A 1.6 mm cable sheath ends on this small piece in a finger's base and pushes it forward with the tension of the 0.6 mm cord inside: 45 N in a grip, 119 N under a carried case, 350 N when the cord's knots part. Measured from the sheath's axis and the frame's face, the base offers a pocket 5.1 mm deep and 4.1 mm wide, with a round end 13.5 mm to the back of the axis; its floor supports the piece up to 6 mm short of the axis, and from there the pocket is 5 mm wide and 0.05 mm deeper, while the frame closes it from behind up to at least 4 mm short of the axis. In half of the 80 needed a year, a strain gauge, reached through a 2.5 mm slot in the pocket's floor, must read the tension.

The push has to bend something enough to measure, yet never bend it for good. That makes the piece a short cantilever, milled from 7075-T6 for its high yield strength.

The root is 5.1 mm deep, so frame and pocket shut it in. It is 4 mm wide with a rounded end to suit the pocket. The beam is 4 × 2.6 mm, with a section modulus of 4.5 mm³. At the edge of the support, 6 mm from the sheath, a grip gives 45 × 6/4.5 = 60 MPa and the case 160 MPa. Even 350 N with no stop would give 467 MPa, under the alloy's yield of about 500 MPa.

Radii of 1.25 mm join the beam to root and boss. Its flat front face takes the gauge. The boss is 4 mm thick: a 1.8 mm socket, 2.5 mm deep, holds the sheath, and a 1 mm hole lets the cord go on.

CAD program (CadQuery, mm):

```python
"""Sheath seat. The cantilever that a sheath pushes on with its tendon's tension; its root is shut in between knuckle base and frame.
The origin is on the axis of the knuckle's pin, X runs forward and Y away from the finger's back: the frame's face is at X = -18, the sheath's axis at Y = 6.5, Z = 0."""

import cadquery as cq

PLATE_REAR = -18
PLATE_PALM = 8.2
GROOVE_FLOOR = -13
SEAT_W = 4
SEAT_FLOOR = GROOVE_FLOOR + 0.1
SEAT_ROOT = (-7, 0.5)
BEAM_T = 2.6
BEAM_Y = (-1, 4.8)
SEAT_BOSS_T = 4
SHEATH_D = 1.6
SHEATH_SOCKET = 2.5
KNUCKLE_PULLEY_R = 6.5


def sheath_stop(floor, socket, wall):
    """A socket that a sheath ends in, and the hole by which its tendon goes on."""
    mouth = cq.Workplane("YZ", origin=floor)
    return mouth.circle((SHEATH_D + 0.2) / 2).extrude(-socket).union(mouth.circle(0.5).extrude(wall))


SEAT_STOP = (SEAT_FLOOR - SEAT_BOSS_T + SHEATH_SOCKET, KNUCKLE_PULLEY_R, 0)
SEAT_HOLES = sheath_stop(SEAT_STOP, SHEATH_SOCKET, SEAT_BOSS_T - SHEATH_SOCKET)

boss, beam = SEAT_FLOOR - SEAT_BOSS_T, SEAT_FLOOR - BEAM_T
corners = [(PLATE_REAR, SEAT_ROOT[0]), (SEAT_FLOOR, SEAT_ROOT[0]), (SEAT_FLOOR, PLATE_PALM), (boss, PLATE_PALM), (boss, BEAM_Y[1]),
           (beam, BEAM_Y[1]), (beam, BEAM_Y[0]), (PLATE_REAR, BEAM_Y[0])]
beam_corners = cq.selectors.BoxSelector((beam - 0.1, BEAM_Y[0] - 0.1, -1), (beam + 0.1, BEAM_Y[1] + 0.1, 1))

result = (
    cq.Workplane("XY")
    .polyline(corners).close()
    .extrude(SEAT_W / 2, both=True)
    .edges("|Z").edges(beam_corners).fillet(1.25)
    .edges("|X").edges("<Y").fillet(SEAT_W / 2 - 0.05)
    .cut(SEAT_HOLES)
)
```
